Labels, straps and dirt fall between the rollers of a vehicle's conveyor deck. Please design the cover that catches them above the bolted joints below.

Datum: centre of the deck, on the top faces of two cross ties. The ties run along x, are 40 wide, and are centred at y ±300.
- Each tie has M8 bolts at x ±198, which also hold the deck to the vehicle and must pass with 1.5 play all round, and M5 threads at x ±26.
- Lifting eyes with 25 mm feet stand on the ties at x ±302. Hands reach in beside the cover to hook on.
- The undersides of the turning rollers are 43 above the datum.
- The roller supports begin at x ±359.
- Leads run down to the vehicle past both ends of the cover, from x ±343 outward, at y -232.

It carries nothing but what falls on it. Keep it under 2.5 kg, since it counts toward the vehicle's lifting weight. Indoors, with occasional spills. 100 a year.

A shallow tray turned upside down does this: a flat top, two low sides and a flange on each tie. In 1.5 mm steel it would weigh about 5 kg, so it becomes 1.5 mm 5052 aluminium at about 1.7 kg, which also folds well. Powder coat finishes it, but the flanges are masked on both faces: under the M8 heads the coat would creep, and the bolts that hold the deck would lose their tension.

The top is 22 mm above the ties, which leaves 21 mm under the rollers. Its length of 670 mm ends 24 mm short of the roller supports on each side, and 8 mm short of the leads. Some dirt can still fall through these end gaps.

The upper edges are rounded to 14 mm inside, because hands pass them on the way to the lifting eyes. The foot bends are tight, 1.5 mm, to leave flat flange under the bolt heads.

The flanges take the deck's M8 bolts through 11 mm holes and add two M5 screws each through 5.5 mm holes. They stop at x ±280, before the feet of the eyes, so the eyes seat on the ties themselves.

CAD program (CadQuery, mm):

```python
"""Deck cover. z counts from the floor: the datum on the ties' top faces lies at z = 574 (TIE_TOP)."""

import cadquery as cq

BOTH = (1, -1)
CLEAR = {3: 3.4, 4: 4.5, 5: 5.5, 6: 6.6, 8: 9}
WIDE = {4: 6, 5: 7, 6: 9, 8: 11}  # under collar heads, where bolted pieces take up the spread of welding and bending
FRAME_TOP = 540
TOP_T = 4  # the vehicle's top plate, on which the ties lie
DECK_Z, DECK_Y = FRAME_TOP + TOP_T, 320
TIE_W, TIE_H = 40, 30
TIE_Y, TIE_TOP = DECK_Y - TIE_W / 2, DECK_Z + TIE_H
TIE_BOLT_X = 198
COVER_SCREW_X = 26
COVER_T, COVER_X, COVER_Y, COVER_TOP, COVER_R = 1.5, 335, 278, 596, 14
COVER_FLANGE_X, COVER_FLANGE_Y = 280, 311
TIE_BOLTS = [(sx * TIE_BOLT_X, sy * TIE_Y) for sy in BOTH for sx in BOTH]
COVER_POINTS = [(sx * COVER_SCREW_X, sy * TIE_Y) for sy in BOTH for sx in BOTH]


def round_bend(body, y, z, r):
    """Rounds the two edges along x that lie at y and -y, at height z."""
    return (
        body.edges("|X")
        .filter(lambda e: abs(abs(e.Center().y) - y) < 0.01 and abs(e.Center().z - z) < 0.01)
        .fillet(r)
    )


half = [
    (COVER_Y, COVER_TOP - COVER_T),
    (COVER_Y, TIE_TOP),
    (COVER_FLANGE_Y, TIE_TOP),
    (COVER_FLANGE_Y, TIE_TOP + COVER_T),
    (COVER_Y + COVER_T, TIE_TOP + COVER_T),
    (COVER_Y + COVER_T, COVER_TOP),
]
section = half + [(-y, z) for y, z in half[::-1]]
cover = cq.Workplane("YZ").polyline(section).close().extrude(COVER_X, both=True)

# the bends, each with its inner radius first
cover = round_bend(cover, COVER_Y + COVER_T, TIE_TOP + COVER_T, COVER_T)
cover = round_bend(cover, COVER_Y, TIE_TOP, 2 * COVER_T)
cover = round_bend(cover, COVER_Y, COVER_TOP - COVER_T, COVER_R)
cover = round_bend(cover, COVER_Y + COVER_T, COVER_TOP, COVER_R + COVER_T)

# the flanges end before the lifting eyes
flange_ends = (
    cq.Workplane("XY", origin=(0, 0, TIE_TOP))
    .rarray(COVER_FLANGE_X + COVER_X, 1, 2, 1)
    .rect(COVER_X - COVER_FLANGE_X, 2 * DECK_Y)
    .extrude(2 * COVER_T + 0.5)
)
cover = cover.cut(flange_ends)

result = (
    cover.copyWorkplane(cq.Workplane("XY", origin=(0, 0, TIE_TOP + COVER_T)))
    .pushPoints(TIE_BOLTS)
    .hole(WIDE[8], COVER_T)
    .pushPoints(COVER_POINTS)
    .hole(CLEAR[5], COVER_T)
)
```
